Each wheel of a 340 kg skid-steered rover needs a piece that joins it to its axle. Datum: the axle's shoulder; distances run outward.

- Axle: 30 mm seat, made to e7 (29.95 mm) to leave room for zinc, 50 mm long, then an M20 thread whose nut clamps the piece against the shoulder through a washer 37 mm across and 3 mm thick. Two opposite 8 x 7 keys, 45 mm long with round ends, stand 3 mm out of the axle.
- Wheel: steel disc 3.5 mm thick, inner face at 46 mm; 58 mm pilot; four pressed-in M10 studs on a 110 mm circle, for 12 mm holes.
- Torque either way: 245 N m rated, 323 at the limit of grip. Up to 1.7 kN of weight.
- Room: inside a rim of 170 mm bore.
- Mud and water; it must come off after years of use.
- 160 a year.

Torque reverses at every turn, so the keys' flanks decide the material. Each has 37 mm of straight flank, 3 mm high, at 15 mm radius: 323,000 / (2 x 15 x 37 x 3) = 97 MPa, and 74 at the rated torque. C45 steel takes that; aluminium would leave little in hand.

The hub is 52 mm long, 2 more than the axle's seat, so the nut clamps the hub and not the axle's step. Its boss is 48 mm across, which leaves 5.7 mm over each keyway.

A 10 mm flange carries the studs. Its face lies at 46 mm, and a 58 mm pilot stands 6 mm beyond it to centre the disc. Pilot, face and bore are turned in one chucking, so the wheel runs true. Between the studs the flange is milled away to four lobes, which saves weight.

The keyways are broached and the stud holes reamed for the press fit. Zinc flake, with anti-seize paste on the seat where the coat may rub, keeps rust from locking the hub to its axle.

CAD program (FreeCAD, mm):

```python
"""Hub. z runs outward along the axle from the rover's middle; the axle's shoulder lies at z = 350."""

import math
import FreeCAD as App
import Part
from FreeCAD import Vector

STUD_PCD = 110
STUD_SEAT_D = 12
PILOT_D = 58
SHAFT_D = 30
HUB_X, HUB_FACE_X, HUB_END_X, HUB_FLANGE_T, HUB_BOSS_D, HUB_LOBE_R = 350, 396, 402, 10, 48, 13
KEY_W = 8
KEYWAY_TOP = 3.3
Z = Vector(0, 0, 1)


def ring_of(pcd, count, start=0):
    return [(pcd / 2 * math.cos(a), pcd / 2 * math.sin(a)) for a in (math.radians(start + 360 * k / count) for k in range(count))]


def turned(profile):
    """Revolves (radius, z) points about z."""
    points = [Vector(r, 0, z) for r, z in profile]
    face = Part.Face(Part.makePolygon(points + points[:1]))
    return face.revolve(Vector(0, 0, 0), Z, 360)


def keyways(bore, z0, z1):
    top = bore / 2 + KEYWAY_TOP
    return Part.makeBox(2 * top, KEY_W, z1 - z0, Vector(-top, -KEY_W / 2, z0))


HUB_BACK_X = HUB_FACE_X - HUB_FLANGE_T
HUB_STUDS = ring_of(STUD_PCD, 4, 45)
HUB_R = STUD_PCD / 2 + HUB_LOBE_R
HUB_PROFILE = [(HUB_BOSS_D / 2 - 1, HUB_X), (HUB_BOSS_D / 2, HUB_X + 1), (HUB_BOSS_D / 2, HUB_BACK_X - 4), (HUB_BOSS_D / 2 + 4, HUB_BACK_X), (HUB_R, HUB_BACK_X),
               (HUB_R, HUB_FACE_X), (PILOT_D / 2, HUB_FACE_X), (PILOT_D / 2, HUB_END_X - 1), (PILOT_D / 2 - 1, HUB_END_X)]
HUB_SCALLOP = (40, 80)  # radius, and distance of its centre

bore = SHAFT_D / 2
hub = turned([(bore + 1, HUB_X), *HUB_PROFILE, (bore + 1, HUB_END_X), (bore, HUB_END_X - 1), (bore, HUB_X + 1)])

scallop = Part.makeCylinder(HUB_SCALLOP[0], HUB_FLANGE_T, Vector(HUB_SCALLOP[1], 0, HUB_BACK_X))
for k in range(4):
    hub = hub.cut(scallop.rotated(Vector(0, 0, 0), Z, 90 * k))
for x, y in HUB_STUDS:
    hub = hub.cut(Part.makeCylinder(STUD_SEAT_D / 2, HUB_FLANGE_T, Vector(x, y, HUB_BACK_X)))
hub = hub.cut(keyways(SHAFT_D, HUB_X, HUB_END_X))

result = hub.removeSplitter()
Part.show(result)
```
